- Closes the rear of a sealed computer tube on an underwater vehicle, and carries its connections.
- Seat: a flange 90 across with a bore of 58 and six M3 holes on a 78 circle, two of them level with the axis.
- Two fittings, thread M10 x 1, positions from the axis: a cable gland at 6 to starboard and 19.5 up; a socket at 17 to starboard and 6 down. The socket's thread is 12 long, and its locking sleeve is 34 across.
- A vent plug, M6 with an O-ring under a collar of 10.5, for vacuum tests. It has a knob 18 across and must be turned by hand from above with both cables fitted.
- Sea water outside, 12 bar at proof.
- 20 are built a year.

The rear face has room for the knob: 21 to port and 6 up, it would clear the 34 mm sleeve by nearly 14. But there it would face aft, and a hand from above would have to reach down behind the cap, beside the cables. So the vent goes into the rim, 10° off the top to port, where the knob faces up.

That sets the thickness. The plug's O-ring needs a flat seat, 11 across, in the rim, and 14 mm leaves 1.5 on each side of it. From there a 5 mm channel runs inward and meets a 3 mm hole from the inner face. The channel passes the gland's hole with nearly 2 mm between them.

A spigot of 57.9, 7 long, centres the cap in the flange. Its O-ring sits in a groove at half length and seals on the bore, so the six screws need not squeeze it. Cap and spigot give the M10 holes 21 mm of metal, more than the socket's 12, and make pressure no concern.

It is turned from a slice of aluminium bar, drilled, and anodised for the sea.

CAD program (CadQuery, mm):

```python
"""Aft cap. X points to port, Y up and Z forward, into the tube."""

import math
import cadquery as cq

CLEAR = {2: 2.4, 2.5: 2.9, 3: 3.4, 4: 4.5, 5: 5.5, 6: 6.6}  # ISO 273 medium
FIT = 0.1  # play of a sealing spigot in its bore
GROOVE_W = 2.65
GROOVE_H = 1.6
PORT = (10, 1)
TUBE_D = 90
FLANGE_BORE = 58
CAP_PCD = 78
AFT_CAP_T = 14
TUBE_PORTS = [(-6, 19.5), (-17, -6)]


def seal_grooves(bore, heights, depth=GROOVE_H):
    return (
        cq.Workplane("XY")
        .pushPoints([(0, 0)])
        .circle((bore + 1) / 2)
        .circle(bore / 2 - depth)
        .extrude(GROOVE_W)
        .val()
        .moved(cq.Location((0, 0, heights[0] - GROOVE_W / 2)))
    ) if len(heights) == 1 else cq.Compound.makeCompound(
        [seal_grooves(bore, [z], depth) for z in heights]
    )


def polar(r, degrees):
    return r * math.cos(math.radians(degrees)), r * math.sin(math.radians(degrees))


def tube_cap(thick):
    """Its inner face lies on z = 0, the spigot above it."""
    plate = (
        cq.Workplane("XY")
        .circle(TUBE_D / 2)
        .extrude(-thick)
        .faces("<Z").edges().chamfer(1)
        .faces(">Z").edges().chamfer(0.5)
    )
    spigot = (
        cq.Workplane("XY")
        .circle((FLANGE_BORE - FIT) / 2)
        .extrude(7)
        .faces(">Z").edges().chamfer(0.6)
    )
    screws = (
        cq.Workplane("XY")
        .polarArray(CAP_PCD / 2, 0, 360, 6)
        .circle(CLEAR[3] / 2)
        .extrude(-thick)
    )
    return plate.union(spigot).cut(seal_grooves(FLANGE_BORE, [3.5])).cut(screws)


TUBE_VENT_ANGLE = 80
TUBE_VENT = cq.Plane(
    origin=(*polar(TUBE_D / 2 - 1, TUBE_VENT_ANGLE), -AFT_CAP_T / 2),
    xDir=(0, 0, 1),
    normal=(*polar(1, TUBE_VENT_ANGLE), 0),
)

ports = (
    cq.Workplane("XY", origin=(0, 0, -AFT_CAP_T))
    .pushPoints(TUBE_PORTS)
    .circle(PORT[0] / 2)
    .extrude(AFT_CAP_T + 7)
)

result = (
    tube_cap(AFT_CAP_T)
    .cut(ports)
    .cut(cq.Workplane(TUBE_VENT).circle(11 / 2).extrude(1))
    .cut(cq.Workplane(TUBE_VENT).circle(6 / 2).extrude(-8))
    .cut(cq.Workplane(TUBE_VENT).circle(5 / 2).extrude(-24))
    .cut(
        cq.Workplane("XY", origin=(*polar(23, TUBE_VENT_ANGLE), 7))
        .circle(3 / 2)
        .extrude(-(7 + AFT_CAP_T / 2))
    )  # the vent's way in
)
```
